Dough sticks to the rear roller of our pasta maker. This part strips it off and leads the sheet down to the cutter. Quantity: 3,000 a year.

Datum is the axis of a fixed M6 threaded rod that carries the part across the machine.
- Roller: 56 mm across, 155 mm long, steel, not hardened; its axis is 25.5 mm behind the rod and 32 mm above.
- Cutter's entry: 13.4 mm in front of the rod, 26 mm below. The cutter slides out to the front by hand.
- Walls beside the roller: 156 mm apart.
- Two M6 nuts on the rod, one near each end: 153.6 mm between their inner faces.
- Two torsion springs, 9.6 mm across, sit round the rod. Their toes, 61 to 67 mm either side of the middle, push on the part 10 mm from the rod, on the side away from the roller contact. They give about 7 N at the roller.

The user takes it out daily without tools and brushes it dry. It touches food and must not score the roller.

The part is a lever on the rod: blade on one side, sprung tail on the other. I cut it from 0.91 mm stainless 304 and fold it, leaving it unhardened to spare the roller.

The blade is 154 mm wide, so it clears the side walls by 1 mm each. It lies 9 mm off the rod's axis, which leaves room for the spring coils, and reaches 28 mm to the roller. Its edge is ground at 30 degrees but keeps a blunt land of 0.2 mm, since a knife edge could score the steel.

The tail runs 14 mm past the rod. That gives the springs' toes a seat at 10 mm and ends almost over the cutter's entry.

At each end an ear is folded up with an open slot, 6.4 mm wide for the 6 mm thread. The ears measure 152.6 mm over their outer faces, which leaves 0.5 mm to the nut at each end. The springs keep these hooks on the rod. The cutter comes out first, as it lies in the way below. Pressed against the springs, the scraper then unhooks and comes out by its tail.

The part in CadQuery (millimetres):

```python
"""Rear scraper.

The origin is on the rod's axis: x runs along the rod, y to the blade's edge and z towards the roller.
In the machine y points up, leaning 13 degrees to the rear.
"""

from math import radians, tan
import cadquery as cq


def symmetric(right):
    return [*right, *[(-u, v, radius) for u, v, radius in reversed(right)]]


FRAME_X = 82
EDGE_LAND = 0.2
EDGE_ANGLE = 30
REAR_BLADE = 28
BLADE_X = 77
BLADE_T = 0.91
BLADE_R = 1
SCRAPER_X, SCRAPER_DROP, SCRAPER_TAIL, BLADE_FROM = 76.3, 9, 14, 20
SCRAPER_FACE, SCRAPER_FLAT = -SCRAPER_DROP - BLADE_T, SCRAPER_X - BLADE_T - BLADE_R
EAR_L = 10
EAR_NOSE = 7
EAR_TOP = 6.5
EAR_SLOT = 3.2
EAR = [(-EAR_SLOT, EAR_SLOT, 3), (EAR_SLOT, EAR_SLOT, 3), (EAR_SLOT, -1.6, 0.7), (EAR_NOSE, 1.5, 1), (EAR_NOSE, EAR_TOP, 4), (-EAR_L, EAR_TOP, 5)]


def outline(corners):
    """A face through corners (u, v, radius)."""
    points = [corner[:2] for corner in corners]
    flat = cq.Sketch().polygon([*points, points[0]])
    for u, v, radius in corners:
        if radius:
            flat = flat.reset().vertices(cq.selectors.NearestToPointSelector((u, v, 0))).fillet(radius)
    return flat.reset()


def channel(half, floor, top, t, radius):
    """The section of a sheet whose two ends are folded up."""
    return outline([(-half, floor, radius + t), (half, floor, radius + t), (half, top, 0), (half - t, top, 0),
                    (half - t, floor + t, radius), (t - half, floor + t, radius), (t - half, top, 0), (-half, top, 0)])


def bevel(y, z, t, along, up):
    """What is ground off an edge at (y, z) that points along y: a land is left on the face at z."""
    run = (t - EDGE_LAND) / tan(radians(EDGE_ANGLE))
    return (
        cq.Workplane("YZ")
        .polyline([(y, z + up * EDGE_LAND), (y, z + up * t), (y - along * run, z + up * t)])
        .close()
        .extrude(FRAME_X, both=True)
    )


def blade_outline(length):
    return symmetric([(SCRAPER_FLAT, -SCRAPER_TAIL, 2), (SCRAPER_FLAT, EAR_L, 0), (BLADE_X, BLADE_FROM, 0), (BLADE_X, length, 0)])


length = REAR_BLADE

ears = (
    cq.Workplane("YZ")
    .placeSketch(outline([(-EAR_L, SCRAPER_FACE, 0), (-EAR_SLOT, SCRAPER_FACE, 0), *EAR]))
    .extrude(SCRAPER_X, both=True)
)
plate = (
    cq.Workplane("XY", origin=(0, 0, SCRAPER_FACE))
    .placeSketch(outline(blade_outline(length)))
    .extrude(BLADE_T)
)

result = (
    cq.Workplane("XZ")
    .placeSketch(channel(SCRAPER_X, SCRAPER_FACE, EAR_TOP, BLADE_T, BLADE_R))
    .extrude(EAR_L, both=True)
    .intersect(ears)
    .union(plate)
    .cut(bevel(length, -SCRAPER_DROP, BLADE_T, 1, -1))
)
```
